In a block plane, the sole ahead of the blade slides fore and aft to open or close the mouth, and this piece is that moving sole. Take the axis of its vertical M6 × 1 lock stem and the sole's face as datum. The straight rear edge that holds down the wood fibres lies 21.5 mm behind the axis; the rounded toe, an arc 6 mm deep across 51 mm, lies 22.5 mm ahead. It runs 4 mm in a recess 43 mm wide and 4 mm deep, open at the toe. Above the recess a pocket 13.5 mm wide and 17.5 mm long reaches 11 mm above the sole. The stem's tip comes down to 4.5 mm above the sole and pulls up with 800 N. Wood rubs the underside all day, and 20,000 are needed a year.

The piece needs a flat, hard-wearing face and a thread that doesn't break through it. I sand cast it in grey iron with the boss in one piece, then mill the edges and the upper face round the boss, which stands in a grinding wheel's way, tap the boss and grind the underside to 4 mm, so it sits flush in its recess.

At 42.92 mm wide it has 0.08 mm of side play, which keeps the rear edge square to the travel. The boss is 12 mm across, leaving 0.75 mm in the pocket at its sides and at either end of the slide. It stands 10.5 mm above the sole, 0.5 mm short of the pocket's roof, so the lock pulls the plate's own face against the recess and not the boss.

The blind hole is 9.3 mm deep and leaves 1.2 mm of iron at the sole. Its floor is cut flat with an end mill, as the 1.5 mm point of an ordinary 5 mm drill would come through at that depth. The stem engages 6 mm of thread, one diameter, with 3 mm of iron round it.

The model, in FreeCAD:

```python
"""Mouth plate."""

import FreeCAD as App
import Part
from FreeCAD import Vector

LENGTH, WIDTH, END_SAG = 160, 51, 6
MOUTH_W = 43
PLATE_X, PLATE_PLAY = 116, 0.08
PLATE_T = 4
PLATE_BOSS_D, PLATE_BOSS_Z, PLATE_HOLE = 12, 10.5, 9.3
PIN_X = 121.5
CAM_SET = 16
STEM_D = 6
KNOB_X = PIN_X + CAM_SET


def sole_outline():
    """The sole with its round ends."""
    half = WIDTH / 2
    back, front = -KNOB_X, LENGTH - KNOB_X
    a = Vector(back + END_SAG, half, 0)
    b = Vector(back + END_SAG, -half, 0)
    c = Vector(front - END_SAG, -half, 0)
    d = Vector(front - END_SAG, half, 0)
    return Part.Wire([
        Part.Arc(a, Vector(back, 0, 0), b).toShape(),
        Part.LineSegment(b, c).toShape(),
        Part.Arc(c, Vector(front, 0, 0), d).toShape(),
        Part.LineSegment(d, a).toShape(),
    ])


mouth_w = MOUTH_W - PLATE_PLAY
mouth = Part.makeBox(
    LENGTH, mouth_w, PLATE_T, Vector(PLATE_X - KNOB_X, -mouth_w / 2, 0)
)
boss = Part.makeCylinder(PLATE_BOSS_D / 2, PLATE_BOSS_Z)
hole = Part.makeCylinder(
    STEM_D / 2, PLATE_HOLE, Vector(0, 0, PLATE_BOSS_Z - PLATE_HOLE)
)

plate = Part.Face(sole_outline()).extrude(Vector(0, 0, PLATE_T))
plate = plate.common(mouth).fuse(boss).removeSplitter().cut(hole)

result = plate
Part.show(result)
```
